Each end of this floor-standing laboratory rig rests on a bar that runs front to back. We need 40 a year.

An upright, 60 mm square, stands on the middle of the bar. Four corner brackets hold it, two in front and two behind, on lines 15 mm either side of the bar's centre line. Their M5 screws sit 46 mm from the upright's axis.

Under the bar go two bought levelling feet with 50 mm pads. Their M10 studs reach 16 mm up from the bar's underside and must hold at any height setting.

The rig weighs 18 kg, and people may push it at the beam, 680 mm above the floor. The bay is 500 mm deep, pads included.

The bracket screws lie on two lines 30 mm apart, so a 30 × 60 slotted profile takes them without drilling. It is sawn to 400 mm from bought anodised 6063-T6.

I choose the heavy section for the sake of the feet. Between its slots it has a closed cell 12 mm square, which leaves 9 mm of metal below. That gives an M10 thread six turns, and the stud's end has room in the cell above.

The two threads are the only machining. They sit 184 mm either side of the middle, which puts the pads' outer edges 418 mm apart. A push at the beam then tips the rig at about 18 × 9.81 × 184 / 680 = 48 N. Feet at the bay's limit, 225 mm out, would raise that only to 58 N, so I keep the shorter bar.

Neither is safe, though: someone who leans on the beam can push with 200 N, and on its feet alone the rig falls 152 N short of that. It mustn't stand free. I therefore have it tied to the floor before it is used, by four steel angles, two on each bar, 150 mm in front of the middle and 150 mm behind. Each is held by an M5 screw and slot nut in the bar's side slot, so the bar needs no more machining. The nuts slide in before the end caps go on, and an upright slot in each angle allows for the feet's height setting. Angles, screws and nuts are bought, so the model below is the bar alone. The two angles at the lifting side then hold (200 × 680 − 18 × 9.81 × 184) / (184 + 150) = 310 N, or 155 N each. A push at one end of the beam puts more on one angle, so each gets a floor anchor good for 1 kN.

CAD program (build123d, mm):

```python
"""Foot bar. x runs along it, front to back in the rig, and z up; the origin is at its middle, 15 mm above the underside."""

import math
from build123d import *

SLOT_PITCH, SLOT_OPEN, SLOT_WIDE, SLOT_LIP, SLOT_SIDE, SLOT_DEEP = 30, 8.2, 16.5, 2.2, 5, 9
PROFILE_WALL, PROFILE_R, CORE_D, FOOT_CELL = 1.8, 2, 6.8, 12  # inner walls and screw cores
INNER_SLOT = SLOT_PITCH / 2
FOOT_L = 400
FOOT_W = 2 * SLOT_PITCH
FOOT_H = SLOT_PITCH
FOOT_WALL = (FOOT_H - FOOT_CELL) / 2
PAD_Y = 184
STUD_D = 10
UP = (Align.CENTER, Align.CENTER, Align.MIN)
SIDES = (-1, 1)


def slot_outline():
    """A T-slot that opens at y = 0 and goes down."""
    floor = SLOT_WIDE / 2 - (SLOT_DEEP - SLOT_SIDE)
    half = [(SLOT_OPEN / 2, 1), (SLOT_OPEN / 2, -SLOT_LIP), (SLOT_WIDE / 2, -SLOT_LIP), (SLOT_WIDE / 2, -SLOT_SIDE), (floor, -SLOT_DEEP)]
    return [(-x, y) for x, y in half] + half[::-1]


def slotted(width, height, top_slots, side_slots, cores, room):
    """A profile's section: slots on four sides, screw cores, and a hollow that keeps one wall from both."""
    seats = [Location((x, s * height / 2), 90 - 90 * s) for x in top_slots for s in SIDES]
    seats += [Location((s * width / 2, y), -90 * s) for y in side_slots for s in SIDES]
    with BuildSketch() as slot:
        Polygon(*slot_outline(), align=None)
    with BuildSketch() as section:
        RectangleRounded(width, height, PROFILE_R)
        with Locations(*seats):
            add(slot.sketch, mode=Mode.SUBTRACT)
        with Locations(*cores):
            Circle(CORE_D / 2, mode=Mode.SUBTRACT)
        add(hollow(room, seats, cores), mode=Mode.SUBTRACT)
    return section.sketch


def hollow(room, seats, cores):
    core_block = [CORE_D + 2 * PROFILE_WALL + 0.2, 2 * CORE_D]
    side, deep = SLOT_SIDE + PROFILE_WALL * math.tan(math.pi / 8), SLOT_DEEP + PROFILE_WALL
    wide = SLOT_WIDE / 2 + PROFILE_WALL
    half = [(wide, 0), (wide, -side), (wide - deep + side, -deep)]
    with BuildSketch() as void:
        Rectangle(*room)
        with Locations(*seats):
            Polygon(*[(-x, y) for x, y in half], *half[::-1], align=None, mode=Mode.SUBTRACT)
        with Locations(*cores):
            Rectangle(*core_block, mode=Mode.SUBTRACT)
    return Sketch([f for f in void.faces() if f.area > 20])


def foot_section():
    """The heavy section, whose middle wall takes a thread. Its side slots hold the floor angles, 150 mm either side of the bar's middle."""
    slots = (-INNER_SLOT, INNER_SLOT)
    return slotted(FOOT_W, FOOT_H, slots, (0,), [(x, 0) for x in slots], (FOOT_CELL, FOOT_CELL))


with BuildPart() as bar:
    with BuildSketch(Plane.YZ):
        add(foot_section())
    extrude(amount=FOOT_L / 2, both=True)
    with Locations(*[(s * PAD_Y, 0, -FOOT_H / 2) for s in SIDES]):
        Cylinder(STUD_D / 2, FOOT_WALL, align=UP, mode=Mode.SUBTRACT)

result = bar.part
```
